Battery packs of 1.56 kg stand end to end in a row, each between two plastic holders. We need something that stops a pack rattling along the row.

A pack's end is a six-cornered shape: rounds of 12.5 mm radius about (±22.2, −61), (±55.5, −3.3) and (±22.2, 15.9), joined by straight lines. Under its rim the holder has a ledge 9 mm wide all round, open in the middle. The nominal gap between pack and ledge is 1.0 mm, and packs vary a little in length. The far end bears on hard plastic.

The row may hang nose-up or nose-down when the vehicle is lifted. It is dry in there. The part has to stay put while the row is stacked by hand. Eight to a vehicle makes 480 a year.

A soft ring on the ledge takes up the gap and pushes the pack against its hard seat. I choose foam sheet 1.5 mm thick. In the 1.0 mm gap it is squeezed by a third, so it still presses when a pack is a few tenths short and isn't crushed by a long one.

The ring covers the whole ledge, 9 mm wide, about 3,200 mm². A pack hanging on it weighs 15.3 N, which is only 5 kPa. Short strips would do for that load, but would be several pieces to place instead of one.

The sheet comes with adhesive on one side, so the pad stays on the holder while the row is stacked. The outline is laser-cut: no die to buy for 480 a year, and the rounded corners cost nothing. How far the foam sets over the years is still to be tested.

The model, in CadQuery:

```python
"""Pack pad. Self-adhesive foam on a holder's ledge, drawn at its free thickness."""

import math
import cadquery as cq

CELL_PITCH = 22.2
CELL_ROWS = (3, 4, 5, 6, 3)
CELL_LOW = -61
PACK_RIM = 12.5
HOLDER_LEDGE = 9
PAD_T = 1.5


def cell_centres():
    return [((k - (n - 1) / 2) * CELL_PITCH, CELL_LOW + row * CELL_PITCH * math.sin(math.radians(60))) for row, n in enumerate(CELL_ROWS) for k in range(n)]


def pack_corners():
    """The middles of the cells at a pack's six corners."""
    cells, ends, first = cell_centres(), [], 0
    for n in CELL_ROWS:
        ends.append(cells[first + n - 1])
        first += n
    right = [ends[0], ends[3], ends[4]]
    return [*right, *[(-y, z) for y, z in reversed(right)]]


def pack_outline():
    """The cells' envelope, across the hull."""
    return cq.Workplane("YZ").polyline(pack_corners()).close().offset2D(PACK_RIM, "arc")


def holder_opening():
    """Leaves a ledge under the pack's rim."""
    return (
        cq.Workplane("YZ")
        .polyline(pack_corners())
        .close()
        .offset2D(PACK_RIM - HOLDER_LEDGE, "intersection")
        .extrude(PAD_T)
        .edges("|X")
        .fillet(HOLDER_LEDGE)
    )


pad = pack_outline().extrude(PAD_T).cut(holder_opening())

result = pad
```
